Connects a hypodermic needle's steel tube to a syringe. Heights are from the syringe end.

- Syringe cone: 6% taper, tip 3.96 mm, seated 6.1 mm deep. Socket 4.198 to 4.298 mm at height 0.75, at least 7.5 deep.
- Lock collar: lugs 7.73–7.83 across, root ≤6.73, thickness ≤1.2, width 2.7–3.5, bearing face 25°.
- Tube: 1.07 to 1.10 outside, 0.8 bore, square end at height 11.5, outer edge broken 0.05, tip 50 beyond this part.
- Epoxy, fed from above, holds the tube; it needs a gap of at least 0.1 mm on the diameter over 3 mm of height, and a way out for air.
- Protective cap: bore 4.9 at height 9.2, narrowing 1° a side upward; it grips and turns this part.
- Loads: 69 N pull and 5 N push on the tube, 35 N and 0.15 N m on the lock, 3.3 bar.
- Liquid, at 5–50 °C: visible, at most 0.05 ml above the cone.
- 50 million a year.

The socket has to stretch a little to seal, and the contents must show, so I mould it in translucent medical PP.

- **Socket:** 4.3 mm at the mouth but for a 0.2 chamfer, 8.3 deep, so the cone wedges before it bottoms.
- **Flange:** a 6.6 × 7.78 mm oval, 1.05 thick, whose ends are the lugs. Their run-out exceeds 3.5 mm in width low on the flank; narrow collars must be tried.
- **Liquid room:** a 2.4 mm chamber and 0.85 throat keep it near 0.04 ml.
- **Tube seat:** a shoulder at 11.5, under a 1.15 guide bore. Its play centres the tube roughly and vents the resin.
- **Glue well:** 1.40 to 1.45 mm wide. Epoxy grips PP poorly, so six grooves key it. At 0.035 deep they widen the bore by 5% and strip off the pin. Under 69 N their shoulders alone would bear about 70 MPa, twice PP's yield, so the part must also be plasma-treated, within a day before gluing.
- **Ribs:** four, 4.9 across, give the cap edges to grip and flanks to turn, with less plastic than a solid neck.

Neck and nose have 1° of draft.

CAD program (CadQuery, mm):

```python
"""Hub. Moulded hub, standing on its mouth, lugs along Y."""

import cadquery as cq
from math import acos, cos, radians, sin, tan

HUB_LENGTH = 17
BARREL_D = 5.6
BARREL_TOP_D = 5.4
SHOULDER_Z = 9.2
NECK_D = 3.8
NECK_Z = 11.4
NOSE_Z = 11.8
NECK_ROUND = 0.6
NOSE_D = 2.3
RIB_COUNT = 4
RIB_SPAN = 4.9
RIB_T = 0.6
RIB_Z = 15
RIB_ROUND = 0.4
EDGE_ROUND = 0.2
DRAFT = 1
FLANGE_D = 6.6
FLANGE_T = 1.05
LUG_SPAN = 7.78
LUG_W = 2.9
LUG_BLEND = 1.8
LUG_FLANK = 25  # of the bearing face, a bevel round the flange's upper edge
FLANK_W = 0.25
LUER_D = 4.3
LUER_TAPER = 0.06
LUER_DEPTH = 8.3
LUER_LEAD = 0.2
CEILING_RISE = 0.2
INSIDE_ROUND = 0.3
CHAMBER_D = 2.4
CHAMBER_Z = 10.4
CHAMBER_END_D = 1.3
RING_COUNT = 2  # grooves in the chamber, which keep the hub on the mould's core
RING_Z = 9.1
RING_PITCH = 0.6
RING_W = 0.4
RING_DEPTH = 0.05
THROAT_D = 0.85
THROAT_LENGTH = 0.3
SEAT_Z = 11.5  # the shoulder on which the cannula stands
GUIDE_D = 1.15  # a slip fit: centres the tube, and lets the well's air out ahead of the resin
GUIDE_LENGTH = 1.4
FUNNEL_LENGTH = 0.4
WELL_D = 1.4
WELL_DRAFT = 0.5
KEY_COUNT = 6  # grooves into which the resin keys
KEY_PITCH = 0.5
KEY_W = 0.25
KEY_DEPTH = 0.035  # 5% on the diameter, the most that PP strips
GROOVE_FLOOR = 0.1
GROOVE_ROUND = 0.1
CUP_D = 1.8  # leads the tube in and takes the dose
CUP_DEPTH = 0.6
THROAT_Z = SEAT_Z - THROAT_LENGTH
FUNNEL_Z = SEAT_Z + GUIDE_LENGTH
WELL_Z = FUNNEL_Z + FUNNEL_LENGTH
CUP_Z = HUB_LENGTH - CUP_DEPTH
SLOPE = tan(radians(DRAFT))


def vertices_at(outline, points):
    return [min(outline.Vertices(), key=lambda v: (v.Center() - cq.Vector(*point)).Length) for point in points]


def grooves(radius, start_z, count, pitch, width, depth):
    """A row of ring grooves with sloping flanks as (r, z), in a wall of the given radius(z)."""
    section = [(0, -width / 2), (depth, -GROOVE_FLOOR / 2), (depth, GROOVE_FLOOR / 2), (0, width / 2)]
    middles = [start_z + (i + 0.5) * pitch for i in range(count)]
    return [(radius(z + dz) + dr, z + dz) for z in middles for dr, dz in section]


def chamber_r(z):
    return CHAMBER_D / 2 - SLOPE * (z - LUER_DEPTH - CEILING_RISE)


def well_r(z):
    return WELL_D / 2 + tan(radians(WELL_DRAFT)) * (z - WELL_Z)


def revolved(outline):
    """The solid of revolution about Z of an outline drawn as (r, z)."""
    return cq.Workplane("XZ").placeSketch(cq.Sketch().face(outline)).revolve(360, (0, 0, 0), (0, 1, 0))


def make_passage():
    """The room inside the hub: socket, chamber, throat, guide bore, funnel, keyed glue well and cup."""
    ceiling = [((LUER_D - LUER_TAPER * LUER_DEPTH) / 2, LUER_DEPTH), (CHAMBER_D / 2, LUER_DEPTH + CEILING_RISE)]
    rings = grooves(chamber_r, RING_Z, RING_COUNT, RING_PITCH, RING_W, RING_DEPTH)
    chamber_top = (chamber_r(CHAMBER_Z), CHAMBER_Z)
    keys = grooves(well_r, WELL_Z, KEY_COUNT, KEY_PITCH, KEY_W, KEY_DEPTH)
    section = cq.Wire.makePolygon(
        [(0, 0), (LUER_D / 2 + LUER_LEAD, 0), ((LUER_D - LUER_TAPER * LUER_LEAD) / 2, LUER_LEAD),
         *ceiling, *rings, chamber_top, (CHAMBER_END_D / 2, THROAT_Z), (THROAT_D / 2, THROAT_Z),
         (THROAT_D / 2, SEAT_Z), (GUIDE_D / 2, SEAT_Z), (GUIDE_D / 2, FUNNEL_Z), (WELL_D / 2, WELL_Z),
         *keys, (well_r(CUP_Z), CUP_Z), (CUP_D / 2, HUB_LENGTH), (0, HUB_LENGTH)],
        close=True,
    )
    section = section.fillet(INSIDE_ROUND, vertices_at(section, [*ceiling, chamber_top]))
    section = section.fillet(GROOVE_ROUND, vertices_at(section, rings + keys))
    return revolved(section)


neck_top_r = NECK_D / 2 - SLOPE * (NECK_Z - SHOULDER_Z)
nose_root_r = NOSE_D / 2 + SLOPE * (HUB_LENGTH - NOSE_Z)
rib_top_r = RIB_SPAN / 2 - SLOPE * (RIB_Z - SHOULDER_Z)
crest_angle = acos(LUG_W / LUG_SPAN)
run_out_angle = crest_angle - acos(FLANGE_D / LUG_SPAN)

# Flange: each lug's crest runs out on a tangent to the round sides
side_x, side_y = FLANGE_D / 2 * cos(run_out_angle), FLANGE_D / 2 * sin(run_out_angle)
crest_x, crest_y = LUG_W / 2, LUG_SPAN / 2 * sin(crest_angle)
flange = (
    cq.Workplane("XY")
    .moveTo(side_x, -side_y)
    .threePointArc((FLANGE_D / 2, 0), (side_x, side_y))
    .lineTo(crest_x, crest_y)
    .threePointArc((0, LUG_SPAN / 2), (-crest_x, crest_y))
    .lineTo(-side_x, side_y)
    .threePointArc((-FLANGE_D / 2, 0), (-side_x, -side_y))
    .lineTo(-crest_x, -crest_y)
    .threePointArc((0, -LUG_SPAN / 2), (crest_x, -crest_y))
    .close()
    .val()
)
crest_ends = [(x, y) for x in (-crest_x, crest_x) for y in (-crest_y, crest_y)]
flange = flange.fillet(LUG_BLEND, vertices_at(flange, crest_ends))
hub = (
    cq.Workplane("XY")
    .placeSketch(cq.Sketch().face(flange))
    .extrude(FLANGE_T, clean=False)
    .faces(">Z")
    .edges()
    .chamfer(FLANK_W * tan(radians(LUG_FLANK)), FLANK_W)  # down the side, then across the top
)

# Barrel, neck and nose
barrel = [(BARREL_D / 2, FLANGE_T), (BARREL_TOP_D / 2, SHOULDER_Z), (NECK_D / 2, SHOULDER_Z)]
neck = [(neck_top_r, NECK_Z), (nose_root_r, NOSE_Z)]
body = cq.Wire.makePolygon(
    [(0, 0), (FLANGE_D / 2 - FLANK_W, 0), (FLANGE_D / 2 - FLANK_W, FLANGE_T), *barrel, *neck,
     (NOSE_D / 2, HUB_LENGTH), (0, HUB_LENGTH)],
    close=True,
)
body = body.fillet(EDGE_ROUND, vertices_at(body, barrel))
body = body.fillet(NECK_ROUND, vertices_at(body, neck))
hub = hub.union(revolved(body))

# Ribs, by which a cap grips and turns the hub
rib = (
    cq.Workplane("XY", origin=(0, 0, SHOULDER_Z))
    .rect(RIB_SPAN, RIB_T + SLOPE * (RIB_Z - SHOULDER_Z))
    .workplane(offset=RIB_Z - SHOULDER_Z)
    .rect(2 * rib_top_r, RIB_T)
    .loft(ruled=True)
    .faces(">Z")
    .edges("<X or >X")
    .fillet(RIB_ROUND)
)
for i in range(RIB_COUNT // 2):
    hub = hub.union(rib.rotate((0, 0, 0), (0, 0, 1), i * 360 / RIB_COUNT))

result = hub.cut(make_passage())
```
